Each sealed pole of a 4.16 kV circuit breaker has two conductors that take 1200 A through its cast-resin wall, from a flat copper bar in the gas to a round arm in the air; 2,400 are needed a year. Measured outwards from the bar's face, which is flush with the inside of the wall, the resin ends at 40 mm and the arm begins at 45 mm; the resin boss is 68 mm across at its narrowest, the bar is 50 mm wide with two 9 mm holes 17 mm either side of the axis, and the arm has a 49 mm face with a 17.5 mm hole in its middle. The SF6 inside can reach 6 bar before a disc bursts, and a fault can push the arm sideways with 2.2 kN, spread over the first 300 mm beyond its face.

The part must conduct, seal and hold a long arm, all inside a resin boss. Copper ETP is turned to 50 mm, which backs the whole 49 mm arm face, and silvered for the two bolted joints.

- **Side push:** 2.2 kN acts 175 mm from the middle of the embedded length, or 385 N m. Over 40 mm of resin that makes 6 × 385,000 / (50 × 40²) = 29 MPa at its ends.
- **Gas push:** 0.6 MPa × 1963 mm² = 1.2 kN. A waist of 45 mm, 10 mm long, keys the plug into the resin, so that it doesn't rely on adhesion alone.
- **Threads:** two M8, 19.5 mm deep, face the bar, and one M16, 26 mm deep, faces the arm. All are blind, so no gas path runs through the copper. Their depths overlap by 0.5 mm, but 17 - 4 - 8 = 5 mm of copper stays between them.
- **Current:** the smallest section, in the waist, is about 1290 mm², so 0.93 A/mm².

The part in build123d (millimetres):

```python
"""Terminal. y runs outwards from the pole's axis: the bar's face is at y = 70, the arm's at y = 115."""

from build123d import *

O = Vector(0, 0)
RIGHT = (1, 0, 0)
REAR = (0, 1, 0)
UP = (0, 0, 1)
THROUGH = (-1000, 1000)  # the span of a through cut
M8 = 8
M16 = 16
TERMINAL_D = 50
TERMINAL_IN = 70
TERMINAL_OUT = 115
BAR_SCREWS = 17
BAR_THREAD, ARM_THREAD = 19.5, 26  # depths in the terminal
TERMINAL_NECK = (86, 96)  # keys the terminal in the resin


def outline(*corners):
    """A polygon; a third number at a corner is its radius."""
    corners = [(*c, 0)[:3] for c in corners]
    if sum(a[0] * b[1] - a[1] * b[0] for a, b in zip(corners, corners[1:] + corners[:1])) < 0:
        corners.reverse()
    with BuildSketch() as sketch:
        Polygon(*[c[:2] for c in corners], align=None)
        for u, v, r in corners:
            if r:
                fillet(sketch.vertices().sort_by_distance((u, v, 0))[0], r)
    return sketch.sketch


def circles(d, *places):
    with BuildSketch() as sketch:
        with Locations(*[Vector(p) for p in places or [O]]):
            Circle(d / 2)
    return sketch.sketch


ACROSS = {"x": (Plane.YZ, Vector(RIGHT)), "y": (Plane.XZ, Vector(REAR)), "z": (Plane.XY, Vector(UP))}


def pad(axis, sketch, start, end, mode=Mode.ADD):
    plane, way = ACROSS[axis]
    extrude(sketch.moved(Pos(way * min(start, end)) * plane.location), abs(end - start), dir=way, mode=mode)


def cut(axis, sketch, start=THROUGH[0], end=THROUGH[1]):
    pad(axis, sketch, start, end, Mode.SUBTRACT)


def drill(axis, d, *places, span=THROUGH):
    cut(axis, circles(d, *places), *span)


def turn(axis, *profile, at=(0, 0, 0), mode=Mode.ADD):
    """Revolves corners (radius, place along the axis) about that axis through at."""
    way, out = ACROSS[axis][1], Vector(REAR if axis == "x" else RIGHT)
    revolve(outline(*profile).moved(Plane(at, x_dir=out, z_dir=out.cross(way)).location), Axis(at, way), mode=mode)


def steps(*rounds):
    """The profile of a stepped shaft from (diameter, start, end) of each step."""
    return [(0, rounds[0][1]), *[(d / 2, h) for d, a, b in rounds for h in (a, b)], (0, rounds[-1][2])]


TERMINAL = steps((TERMINAL_D, TERMINAL_IN, TERMINAL_NECK[0]), (TERMINAL_D - 5, *TERMINAL_NECK), (TERMINAL_D, TERMINAL_NECK[1], TERMINAL_OUT))

with BuildPart() as part:
    turn("y", *TERMINAL)
    drill("y", M8, (-BAR_SCREWS, 0), (BAR_SCREWS, 0), span=(TERMINAL_IN, TERMINAL_IN + BAR_THREAD))
    drill("y", M16, span=(TERMINAL_OUT - ARM_THREAD, TERMINAL_OUT))

result = part.part
```
